We need the sliding pin of a drone payload dropper. Two loads hang across it on rings and drop in turn as a link draws it back. Take the link's pivot as zero, with X toward the tip.

The pin runs in greased 5 mm bores in aluminium prongs, with 9 mm gaps where the rings hang. Fully open, the last guide face is at X 40.6 and the tip must not stand past it. In both holding positions the next prong starts at X 37.25 and is 3.7 mm thick.

The link is 1.5 mm thick with an end radius of 2.2 mm, and leans up to 22°. It may sit up to 0.5 mm in front of the pin's axis. It turns on a bush 2.95 mm across and 3.1 mm long, put in from the front and clamped by an M2 × 5 screw.

A ring can load the free end with 137 N, 9 mm from its support. The link pulls with 114 N at a drop, and loads its pivot with up to 220 N if the servo stalls. Dry outdoor use, 1,500 a year.

The 5 mm bores set the diameter: 4.9 mm leaves 0.1 mm of play. Its section modulus is 11.5 mm³, so 137 N at 9 mm gives 107 MPa, comfortable for 303 stainless, which also machines well and resists rust. The pin is turned at both ends and centreless ground, then drilled, tapped and slit.

The tip is at X 40.5. That is just inside the guide when open and 3.25 mm into the next prong when holding. Its last millimetre tapers by 0.4 mm in radius, so a ring slides off and the tip finds the next bore.

The tail has a 1.8 mm fork for the 1.5 mm link, with a chamfered mouth. I set the fork 0.3 mm to the front. This leaves 1.85 mm in the rear cheek, which is tapped M2, and 1.25 mm in the front one, which only needs a 3 mm hole to pass the bush. The fork runs 3 mm past the pivot, clear of the link's 2.2 mm end.

The model, in CadQuery:

```python
"""Release pin. Along X, with the pivot at the origin."""

import cadquery as cq

PIN_D, PIN_REACH, PIN_TAIL, TAIL_R = 4.9, 40.5, 3.5, 1.8
PIN_NOSE = (1, 0.4)  # long, deep: the load's ring slides off this taper by itself
FORK_W, FORK_DEEP, FORK_OFF = 1.8, 3, 0.3  # the fork is off centre, so that its tapped cheek is the thicker
PIVOT = 2
EYE = 3
FORK_MOUTH = FORK_W / 2 + 0.5  # half its width at the tail's end, with the lead-in

r = PIN_D / 2
pin = (
    cq.Workplane("XY")
    .moveTo(-PIN_TAIL, 0)
    .lineTo(PIN_REACH, 0)
    .lineTo(PIN_REACH, r - PIN_NOSE[1])
    .lineTo(PIN_REACH - PIN_NOSE[0], r)
    .lineTo(-PIN_TAIL + TAIL_R, r)
    .tangentArcPoint((-PIN_TAIL, r - TAIL_R), relative=False)
    .close()
    .revolve(360, (0, 0, 0), (1, 0, 0))
)

# the fork, with a lead-in for the link
lead_in = FORK_MOUTH - FORK_W / 2
fork = (
    cq.Workplane("XZ", origin=(-PIN_TAIL, 0, FORK_OFF))
    .polyline([
        (0, -FORK_MOUTH),
        (lead_in, -FORK_W / 2),
        (PIN_TAIL + FORK_DEEP, -FORK_W / 2),
        (PIN_TAIL + FORK_DEEP, FORK_W / 2),
        (lead_in, FORK_W / 2),
        (0, FORK_MOUTH),
    ])
    .close()
    .extrude(PIN_D, both=True)
)

eye = cq.Workplane("XY").circle(EYE / 2).extrude(PIN_D)
pivot = cq.Workplane("XY").circle(PIVOT / 2).extrude(-PIN_D)

result = pin.cut(fork).cut(eye).cut(pivot)
```
